Needed: the bar that keeps a robot gripper's jaw parallel while its finger swings. One runs on each face of each finger, so four per robot and 160 a year.

Put the datum at its rear pivot, with the bar pointing forward when the jaws are closed. The front pivot is 85 mm away. Both pivots are steel pins of 4.96 mm. The bar swings outward by up to 62°.

It moves in a gap 5.4 mm wide, between the palm's wall and the finger's parts. Four things stand in that gap. The finger's own hub, 9 mm across, is fixed 16 mm outward and 18 mm behind the rear pivot. A shoulder of the jaw stays 8 mm ahead of the front pivot at every angle. The other finger's bar has its rear pivot 16 mm inward of this one and swings the other way. The worm's thread, 21 mm across, has its axis 8 mm inward of the rear pivot; it reaches 1.2 mm into the gap and ends 6.5 mm behind the pivot.

Clamping hard puts about 250 N along each bar. Mud and water get everywhere.

A plate 5 mm thick fills the gap with 0.2 mm free on each side, so the bar guides itself and can't tip on its pins. The eyes have a radius of 6 mm, which leaves 2 mm to the jaw's shoulder at any angle, 4 mm to the other finger's bar when the jaws are closed, and at least 0.5 mm to the worm's thread. Across a 5 mm hole that is 35 mm² of metal, and 250 N gives 7 MPa.

Between the eyes the bar widens to 24 mm on its outer side. This part begins on a slant and reaches full width only 22 mm along. At 62° the finger's hub stands 23 mm out and 6 mm ahead of the rear pivot, as the bar sees it, and a square corner would strike it.

Parallel jaws depend on the 85 mm between the holes, so the outline and both holes are milled. The material is 7075-T6, whose hardness helps the holes last on steel pins, anodised against the wet. Outer corners are rounded to 4 mm.

The model, in CadQuery:

```python
"""Guide link."""

import cadquery as cq

FINGER = 85
GUIDE_T = 5

# Two circles, at the origin and FINGER along y, with their tangents.
lobe = (
    cq.Workplane("XY")
    .center(0, FINGER / 2)
    .slot2D(FINGER + 12, 12, 90)
    .extrude(GUIDE_T)
)

poly = (
    cq.Workplane("XY")
    .polyline([(0, 2), (24, 22), (24, 72), (0, FINGER)])
    .close()
    .extrude(GUIDE_T)
)

# Rounds every sharp corner of the outline.
body = (
    lobe.union(poly)
    .edges("|Z")
    .edges(cq.selectors.BoxSelector((5, 5, -1), (25, 83, GUIDE_T + 1)))
    .fillet(4)
)

result = (
    body.faces(">Z")
    .workplane(origin=(0, 0, 0))
    .pushPoints([(0, 0), (0, FINGER)])
    .hole(5)
)
```
